A servo rotor's core is two packs of 0.35 mm sheets set back to back. Please design the sheet that ends each pack on its outer side; 200,000 a year.

Angles and radii are from the shaft's axis, with the key at 0°; angles run counterclockwise, each pack seen from its outer side. The shaft's seat is 16.022 to 16.030 mm, and every sheet that lies on it must grip it. Its keyway is 3 mm wide, with its floor 7.1 mm from the axis. Ten magnets, 32.6° wide each, sit on radius 14.8 mm, the first centred at 1.5°, and must be kept apart while they are glued. Their edges are 0.9 mm high.

The sheet beneath has five raised buttons, 2 mm across and 0.2 mm high, at radius 11.5 mm, from 36° in steps of 72°. Outside, a brass ring of 26 mm diameter presses on one pack and a 19 mm shaft collar on the other. Packs must come apart from each other in the press. Peak torque is 2.23 N m.

It carries the same flux as its neighbours, so it is the same 0.35 mm M270-35A, blanked in the same progressive die. One die station changes its function.

At the five button positions the sheet is pierced right through, 2 mm across. The buttons beneath enter the holes and, at 0.2 mm, stay below the outer face. The brass ring reaches radius 13 mm and would otherwise stand on buttons. The collar ends at 9.5 mm and lies inside them. With no buttons of its own, the sheet does not lock to the next pack, so the packs part in the press.

The bore is 16 mm, held between 15.965 and 16.018, always smaller than the seat. A key 2.9 mm wide reaches in to 7.3 mm, clear of the keyway's floor. Ten ribs, 0.7 mm wide and 0.4 mm high, stand in the 0.88 mm gaps between magnets and stay below their edges.

The part in FreeCAD (millimetres):

```python
"""Rotor end sheet. Its pierced holes take the last interlocks, so that the brass ring bears on a flat face."""

import math
import FreeCAD as App
import Part
from FreeCAD import Vector

SHEET = 0.35
POLES, SKEW = 10, 3
CORE_R, CORE_BORE, RIB_W, RIB_H = 14.8, 16, 0.7, 0.4
CORE_LOCK_R, CORE_LOCK_D, CORE_LOCKS = 11.5, 2, 5
KEY_W = 2.9
KEY_H = 0.7


def polar(radius, degrees):
    return Vector(radius * math.cos(math.radians(degrees)), radius * math.sin(math.radians(degrees)), 0)


CORE_LOCK_SPOTS = [polar(CORE_LOCK_R, 360 / CORE_LOCKS * (k + 0.5)) for k in range(CORE_LOCKS)]


def core_outline():
    """The poles stand half the skew off the key, so a pack that is turned over gives the second row its offset."""
    pitch = 360 / POLES
    root = math.degrees(math.asin(RIB_W / 2 / CORE_R))
    tip = math.degrees(math.atan2(RIB_W / 2, CORE_R + RIB_H))
    tip_r = math.hypot(CORE_R + RIB_H, RIB_W / 2)

    edges = []
    for k in range(POLES):  # ribs that space the magnets
        a = 180 / POLES + SKEW / 2 + k * pitch
        rib = [polar(CORE_R, a - root), polar(tip_r, a - tip), polar(tip_r, a + tip), polar(CORE_R, a + root)]
        edges += Part.makePolygon(rib).Edges
        edges.append(Part.Arc(rib[-1], polar(CORE_R, a + pitch / 2), polar(CORE_R, a + pitch - root)).toShape())
    outer = Part.Wire(edges)

    bore_r = CORE_BORE / 2
    key_x = math.sqrt(bore_r**2 - (KEY_W / 2) ** 2)
    key = [
        Vector(key_x, -KEY_W / 2, 0),
        Vector(bore_r - KEY_H, -KEY_W / 2, 0),
        Vector(bore_r - KEY_H, KEY_W / 2, 0),
        Vector(key_x, KEY_W / 2, 0),
    ]
    bore = Part.Wire(Part.makePolygon(key).Edges + [Part.Arc(key[-1], Vector(-bore_r, 0, 0), key[0]).toShape()])
    return Part.Face(outer).cut(Part.Face(bore)).Faces[0]


sheet = core_outline().extrude(Vector(0, 0, SHEET))
sheet = sheet.cut([Part.makeCylinder(CORE_LOCK_D / 2, SHEET + 2, spot - Vector(0, 0, 1)) for spot in CORE_LOCK_SPOTS])

result = sheet
Part.show(result)
```
